- Drive tyre of a robotic mower that climbs 40% slopes on wet grass.
- Datum: the wheel's centre, in the middle of the tread; outboard is positive.
- The axle runs 120 mm above the ground.
- Rim: barrel Ø208 from -19 to +19 mm, with a face at its outboard edge that steps in to Ø200. Fifteen studs at its inboard edge, 2.5 high, 9 wide and 4 long.
- Load 44 N at rest. Torque 4.4 N m, 8 at peak, both ways.
- Room: radius 130, width 55.
- It must go on without glue and not creep or walk off.
- 60,000 a year.

Grip and a fit without glue decide this tyre. Natural rubber, pressed and cured in a mould, gives both the lugs and the stretch.

The bore is moulded 205 mm across, so the 208 mm barrel stretches it by 1.5%. Fifteen closed pockets take the rim's studs. At 8 N m each stud carries 8 / (0.105 × 15) = 5 N, so torque doesn't depend on friction, and the pockets also hold the tyre sideways. A 3.5 mm lip covers the rim's outboard edge.

On the wheel the tread is 45 mm wide at radius 114, and the lugs bring it to 120. They stand in two rows of 15, staggered by half a pitch, so that one row bites between the lugs of the other. They taper toward the tip, and a slight draft along their length lets them leave the mould. The mould parts between the rows, and the pockets are stripped off its core.

The whole tyre is moulded smaller than it sits. The rim moves the bore out by 1.5 mm in radius and the tread thins by less than 0.1, so lugs moulded at radius 120 would reach 121.4 mm before load and lift the axle by 1.4. The tread is therefore moulded at radius 112.6 and the lugs at 118.6. The lip and the pockets are moulded 1.5 mm further in than they sit, or they would stand that far off the rim's step and the tops of its studs.

The part in CadQuery (millimetres):

```python
"""Tyre."""

import cadquery as cq

WHEEL_R = 120
TYRE_W = 45
SLIGHT = 0.6
TREAD_R = 114
TYRE_IN = 104
RING_R = 100
LUGS, LUG_W, LUG_PHASE = 15, 5.5, 12
TYRE_STUD = (2.5, 9, 4)
TYRE_STRETCH = 1.5
TREAD_GROWTH = 1.4  # of the tread and lugs on the rim: the stretch, less what the tread thins
TYRE_LIP = 3.5


def tyre_stud(play=0):
    """One of the studs on the rim's inboard edge, or its pocket in the tyre; they take the torque and keep the tyre from walking off"""
    (high, wide, length), start = TYRE_STUD, TYRE_LIP - TYRE_W / 2
    profile = cq.Sketch().rect(2 * high, wide + 2 * play).vertices().fillet(0.6)
    return (
        cq.Workplane("XY", origin=(TYRE_IN + play, 0, start - play))
        .placeSketch(profile)
        .extrude(length + 2 * play, taper=SLIGHT)
    )


def around(body, start=0):
    """The body repeated LUGS times about z."""
    return (
        cq.Workplane("XY")
        .polarArray(0, start, 360, LUGS)
        .eachpoint(lambda loc: body.val().moved(loc))
    )


side, bore, lip = TYRE_W / 2, TYRE_IN - TYRE_STRETCH, RING_R - TYRE_STRETCH  # the tyre is drawn as moulded; the rim stretches it
tread, tip = TREAD_R - TREAD_GROWTH, WHEEL_R - TREAD_GROWTH

tyre = (
    cq.Workplane("XZ")
    .polyline([
        (bore, -side),
        (tread - 0.4, -side),
        (tread, 0),
        (tread - 0.4, side),
        (lip, side),
        (lip, side - TYRE_LIP),
        (bore, side - TYRE_LIP),
    ])
    .close()
    .revolve(360, (0, 0, 0), (0, 1, 0))
    .edges("%CIRCLE")
    .filter(lambda e: abs(e.radius() - (tread - 0.4)) < 1e-3)
    .fillet(1.5)
)

lug_points = [
    (tread - 3, -LUG_W * 0.65),
    (tip - 0.02, -LUG_W * 0.36),
    (tip - 0.02, LUG_W * 0.36),
    (tread - 3, LUG_W * 0.65),
]
lug_profile = cq.Sketch().polygon([*lug_points, lug_points[0]]).vertices(">X").fillet(0.8)
lug = cq.Workplane("XY").placeSketch(lug_profile).extrude(side - 0.5, taper=SLIGHT)

tyre = tyre.union(around(lug, LUG_PHASE))
tyre = tyre.union(around(lug.mirror("XY"), LUG_PHASE + 180 / LUGS))

# the stretch brings the pockets out to the studs
tyre = tyre.cut(around(tyre_stud(0.05).translate((-TYRE_STRETCH, 0, 0))))

result = tyre
```
